- Lowest structural plate of a floor-scrubbing robot; 1,000 a year. Wet below.
- Datum: mid-axle; x sideways, y rearward, mm.
- Underneath: axle blocks 35 × 60 at x ±155, M8 bolts at y ±19; 6 mm lift brackets from x ±120 (y −375 to −324) and x ±60 (y −37 to 14); caster bracket 92 × 84 at y −345; nose plate, 340 wide, at y −421, with a roller lug behind.
- On top: body rails at x ±139, y −270 to 46; cross wall at y 86.
- Covers, M4 screws: (±196, −409), (±190, −203), (±160, −100), (±125, −415), (±132, 82).
- Passing through: actuators 32 × 66 at (33, −266), (−20, 38); hoses and leads near (40, −200), (0, −62), (±105, −285); driver access at (−143, −345 ±17).
- Wheels, 150 across, begin at x ±178 and push up with 623 N each at x ±201.

The wheels decide the thickness. Each pushes up with 623 N, 62 mm outside the body rail, which makes 38.6 N m. If the plate alone carries that over the 60 mm length of an axle block, 5 mm gives 154 MPa. At 4 mm it would be 241 MPa, above the 235 MPa yield of S235. So it is 5 mm S235, laser-cut flat and powder-coated after welding.

Slots with 0.1 mm of play on each side take tabs of the lift brackets, and notches in the rear edge take those of the cross wall, so these find their places without a fixture. The ten cover screws go into M4 threads cut in the plate, about seven turns deep.

Beside the wheels the edge draws in to x ±172, 6 mm clear of them. Ahead of them it widens to ±208, which carries the cover screws at x ±190, and at the nose to ±234. Windows of 40 × 70 mm let the actuators through, and two larger ones pass hoses and leads.

The model, in CadQuery:

```python
"""Base plate. x and y are from mid-axle; z = 0 is the floor, 75 mm below the axle."""

import cadquery as cq

BOTH = (1, -1)  # left, right
wall = 3
M8_clear = 9
base_top_z = 144
cover_screws = [(196, -409), (190, -203), (160, -100)]
nose_screws = [(s * 125, -415) for s in BOTH]
tail_screws = [(s * 132, 82) for s in BOTH]
base_t = 5
frame_t = 4
base_z = base_top_z - wall - base_t
nose_plate_y = -421
tab_play = 0.2  # the welded plates find their places by tabs and slots
neck_tabs = [(-70, -40), (40, 70)]
bracket_tab = (-30, 0)
axle_block_x = 155
axle_bolt_y = 19
lidars = [(-143, -345), (147, 114)]
lug_t = 6
lifts = {  # x of the lugs, y and z of the lower fixed pivot, x and y of the actuator
    "deck": (120, -335, 55, 33, -283),  # the actuator pulls close to the plane of the deck's centre of mass
    "squeegee": (60, 3, 55, -20, 55),
}
nose_lead = (105, -285)
neck_wall_y = 88

under = cq.Workplane("XY", origin=(0, 0, base_z))
top = cq.Workplane("XY", origin=(0, 0, base_z + base_t))


def oblong(u0, u1, v0, v1, r):
    """A block as thick as the plate, with rounded corners."""
    return (
        under.center((u0 + u1) / 2, (v0 + v1) / 2)
        .rect(u1 - u0, v1 - v0)
        .extrude(base_t)
        .edges("|Z")
        .fillet(r)
    )


def pierce(plate, spots, d):
    """Through holes in the plate; a hole of a whole thread size is tapped."""
    return plate.copyWorkplane(top).pushPoints(spots).hole(d)


def tab_slots(plane_plate, spots, length, width):
    """Slots through the plate for tabs of length by width, centred on spots."""
    return (
        plane_plate.copyWorkplane(top)
        .pushPoints(spots)
        .rect(length + tab_play, width + tab_play)
        .cutBlind(-base_t)
    )


def lidar_2d_screws():
    return [(x, y + s * 17) for x, y in lidars for s in BOTH]


# right half of the outline: x, y, corner radius
plan = [
    (205, nose_plate_y - 1, 25),
    (234, -400, 25),
    (234, -304, 10),
    (208, -292, 10),
    (208, -88, 6),
    (172, -88, 8),
    (172, 74, 8),
    (146, 89, 8),
]
corners = [(x, y) for x, y, _ in plan] + [(-x, y) for x, y, _ in plan[::-1]]
plate = under.polyline(corners).close().extrude(base_t)
for radius in (25, 10, 8, 6):
    spots = [(x, y) for x, y, r in plan if r == radius]
    plate = (
        plate.edges("|Z")
        .filter(
            lambda e: any(
                abs(abs(e.Center().x) - x) < 0.1 and abs(e.Center().y - y) < 0.1
                for x, y in spots
            )
        )
        .fillet(radius)
    )

# windows
for s, (*_, x, y) in zip((-1, 1), lifts.values()):
    plate = plate.cut(oblong(x - 20, x + 20, y - 35 - 17 * s, y + 35 - 17 * s, 6))
plate = plate.cut(oblong(-30, 110, -255, -140, 12))
plate = plate.cut(oblong(-110, 110, -80, -44, 12))
plate = pierce(plate, lidar_2d_screws()[:2], 9)
plate = pierce(plate, [(s * nose_lead[0], nose_lead[1]) for s in BOTH], 22)

# slots for the lift lugs and the neck
plate = tab_slots(
    plate,
    [(s * (x + lug_t / 2), y + sum(bracket_tab) / 2) for x, y, *_ in lifts.values() for s in BOTH],
    lug_t,
    bracket_tab[1] - bracket_tab[0],
)
for u0, u1 in neck_tabs:
    plate = tab_slots(
        plate,
        [((u0 + u1) / 2, neck_wall_y + (5 - frame_t) / 2)],
        u1 - u0,
        frame_t + 5,
    )

plate = pierce(plate, [(s * x, y) for s in BOTH for x, y in cover_screws] + nose_screws + tail_screws, 4)
plate = pierce(plate, [(s * axle_block_x, v * axle_bolt_y) for s in BOTH for v in BOTH], M8_clear)

result = plate
```
